A hand-set slider runs up and down a slotted aluminium post on a laboratory instrument. This part ends its downward travel. Heights are from the post's foot.

- The post's slot is 8 mm wide between lips 4.5 mm thick. Behind them it is 20 mm wide to a depth of 7.5 mm, then narrows at 45 degrees.
- A slot nut, 14 mm wide and screwed fast, fills the slot up to height 31 mm. A bracket covers the slot from outside up to 40 mm.
- The slider's key is 14 mm wide behind the lips, from 4.5 to 9.25 mm deep. It must stop with its lower end at 103 mm.
- Load: 10 N of weight and a 30 N push by hand.
- Nothing should show in the open slot above the bracket, and the post is wiped with alcohol.
- The post's top is open during assembly.
- 60 a year.

The nut already stands fast at 31 mm and the key must stop at 103 mm, so a loose 72 mm spacer between them is enough. It drops in from the top and needs no fastening.

It is a fork, laser-cut from 3 mm stainless 304 and tumbled. The two legs are 9 mm apart, wider than the 8 mm slot, so they stand out of sight behind the lips. The 7 mm crossbar reaches only to 38 mm, behind the bracket. At 19 mm overall the fork has 0.5 mm each side in the 20 mm room, and cannot turn.

The 14 mm key overlaps each leg by 2.5 mm. On 2 x 2.5 x 3 = 15 mm², 40 N gives under 3 MPa. The outer corners have R1, and the roots of the legs R1.5.

The part in CadQuery (millimetres):

```python
"""Slider stop. y points up the post, and y = 0 is 31 mm above the post's foot, on the slot nut."""

import cadquery as cq

SLOT_W = 8
GUSSET_HOLE = 20
HUB_HEIGHTS = (356, 203)  # above the post's foot; the second is this slider's
PLATE_BELOW = 25
LOWEST, SLOT_NUT_L = -75, 22  # this slider's drop from there; the slot nut's length
FORK_W, FORK_GAP, FORK_BASE, FORK_T = 19, SLOT_W + 1, 7, 3  # the sliders' bottom stop: a fork whose legs stand behind the slot's lips
FORK_Z = GUSSET_HOLE + SLOT_NUT_L / 2
FORK_L = HUB_HEIGHTS[1] + LOWEST - PLATE_BELOW - FORK_Z

gap = (
    cq.Workplane("XY", origin=(0, FORK_BASE, 0))
    .box(FORK_GAP, FORK_L - FORK_BASE, FORK_T, centered=(True, False, False))
    .edges("|Z and <Y")
    .fillet(1.5)
)
fork = (
    cq.Workplane("XY")
    .box(FORK_W, FORK_L, FORK_T, centered=(True, False, False))
    .edges("|Z")
    .fillet(1)
    .cut(gap)
)

result = fork
```
